Six of these join the moulded skirt of a robot to its base plate. All screws must go in from below, because the skirt hides everything else.

Datum: the plate's top face, at its edge.
- Plate: 8 mm thick. An M6 × 16 screw comes up through it 13 mm in from the edge.
- Hem: a flat flange whose upper face lies 49 mm below the datum and which begins 8 mm outside the plate. An M6 screw comes up through it 22 mm out, in a steel sleeve that stands 0.5 mm above the flange, so the hem can slide as it swells.
- The skirt's side wall curves up from 33 mm out.
- Drive wheels: at two of the six places the plate ends 24 mm in from its edge, at an opening. A tyre turns there from 30 mm in and stands higher than the plate.

Take 80 N sideways at one bracket; a harder push at the shoulder tips the empty robot. Floors are mopped daily. 900 a year.

The two faces lie at different heights on either side of a gap, which makes a Z. At 900 a year, a laser-cut strip with two bends needs no tool of its own. It is S235, 3 mm thick and 30 mm wide, zinc plated against damp.

The upper leg lies on the plate. The web drops 3 mm outside the plate's edge. The foot's underside lies 48.5 mm below the datum, so it rests on the sleeve and not on the plastic.

A side push at the foot acts 48.5 mm below the upper leg: 80 N × 0.0485 m = 3.9 N m. That is 86 MPa in the full strip, and 121 MPa if it all crossed the section at a nut hole.

Both holes are 8.7 mm for M6 clinch nuts, so no one has to hold a nut inside the skirt.

The model, in OpenSCAD:

```openscad
// Skirt bracket.

$fn = 96;

WALL = 4;
HEM_Z = 25;
HEM_FLOAT = 0.5;
PLATE_Z = 70;
PLATE_T = 8;
DECK_Z = PLATE_Z + PLATE_T;
BRACKET_T = 3;
BRACKET_W = 30;
BRACKET_WEB = 4.5;
BRACKET_IN = [13, 24];  // screw, end
BRACKET_OUT = [22, 32];  // screw, end
CLINCH_D = 8.7;
eps = 0.01;

bracket_nuts = [
    [-BRACKET_IN[0], 0, BRACKET_T],
    [BRACKET_OUT[0], 0, HEM_Z + WALL + HEM_FLOAT + BRACKET_T - DECK_Z]
];

// Middle heights of the two flanges
top = bracket_nuts[0].z - BRACKET_T / 2;
foot = bracket_nuts[1].z - BRACKET_T / 2;

function arc(centre, r, from, to, steps = $fn / 4) = [
    for (i = [0:steps])
        let (a = from + (to - from) * i / steps)
            centre + r * [cos(a), sin(a)]
];

// Holes that go down from each place.
module bore(d, depth, places) {
    for (p = places)
        translate([p.x, p.y, p.z - depth - eps])
            cylinder(d = d, h = depth + 2 * eps);
}

// A strip bent twice, at an inside radius of one thickness.
module folded(width, thick) {
    middle_r = 1.5 * thick;
    upper = [BRACKET_WEB - middle_r, top - middle_r];
    lower = [BRACKET_WEB + middle_r, foot + middle_r];

    rotate([90, 0, 0])
        linear_extrude(width, center = true)
            polygon(concat(
                [[-BRACKET_IN[1], top + thick / 2]],
                arc(upper, 2 * thick, 90, 0),
                arc(lower, thick, 180, 270),
                [[BRACKET_OUT[1], foot + thick / 2],
                 [BRACKET_OUT[1], foot - thick / 2]],
                arc(lower, 2 * thick, 270, 180),
                arc(upper, thick, 0, 90),
                [[-BRACKET_IN[1], top - thick / 2]]
            ));
}

module bracket() {
    difference() {
        folded(BRACKET_W, BRACKET_T);
        bore(CLINCH_D, BRACKET_T, bracket_nuts);
    }
}

bracket();
```
